Design the bar that a sewer robot presses against the pipe's crown to hold itself while it cuts, and that slides along the crown in either direction while it is towed. The crown's radius is 144 to 155 mm. The bar lies along the pipe on a flat carrier 6 mm thick, whose top is 90 mm above the pipe's axis at rest and rises by up to 50. From the bar's middle, the carrier has M5 threads at ±32 and ±51 mm along it. An air fitting limits the bar to 16 mm either side of its centre line. A piston 63 mm across pushes from below the carrier with up to 2,800 N; in tow the force is about 300 N. The lining has small steps at its joints, and the pipe is wet. Six bars are needed a year.

The carrier's top reaches 140 mm from the axis, and the largest crown needs 155, so the bar must be about 15 high at least. I make it 20, which leaves 5 to 6 mm of stroke in reserve. It is 28 wide, so it bears on two long edges in the round pipe and stays 2 mm inside the limit for the air fitting.

It is 148 long, milled from 6061 bar, tumbled and anodised. Both ends have a ramp 12 long and 4 high, because a square end would catch on a joint in tow.

The four M5 heads sit 5.5 deep, half a millimetre under the rubbing face. If the crown touches only at the ends of the flat, 62 mm from the middle, half the force bends the bar at the inner screws with 1,400 × 30 mm = 42 N m. The counterbore leaves 18 mm of width there, so the stress is about 35 MPa.

The model, in CadQuery:

```python
"""Top bar."""

import cadquery as cq

CLEARANCE = {2.5: 2.9, 3: 3.4, 4: 4.5, 5: 5.5, 6: 6.6, 8: 9}  # ISO 273, medium
COUNTERBORE = {4: 8, 5: 10, 6: 11}
TOP_BAR_LENGTH, TOP_BAR_WIDTH, TOP_BAR_HEIGHT, TOP_BAR_NOSE, TOP_BAR_SCREWS = 148, 28, 20, (12, 4), (-51, -32, 32, 51)
TOP_BAR_GRIP = 14.5

end = TOP_BAR_LENGTH / 2
nose_length, nose_drop = TOP_BAR_NOSE

bar = (
    cq.Workplane("XZ")
    .polyline([
        (-end, 0),
        (end, 0),
        (end, TOP_BAR_HEIGHT - nose_drop),
        (end - nose_length, TOP_BAR_HEIGHT),
        (-end + nose_length, TOP_BAR_HEIGHT),
        (-end, TOP_BAR_HEIGHT - nose_drop),
    ])
    .close()
    .extrude(TOP_BAR_WIDTH / 2, both=True)
    .faces(">Z")
    .workplane(origin=(0, 0, TOP_BAR_HEIGHT))
    .pushPoints([(x, 0) for x in TOP_BAR_SCREWS])
    .cboreHole(CLEARANCE[5], COUNTERBORE[5], TOP_BAR_HEIGHT - TOP_BAR_GRIP)
)

result = bar
```
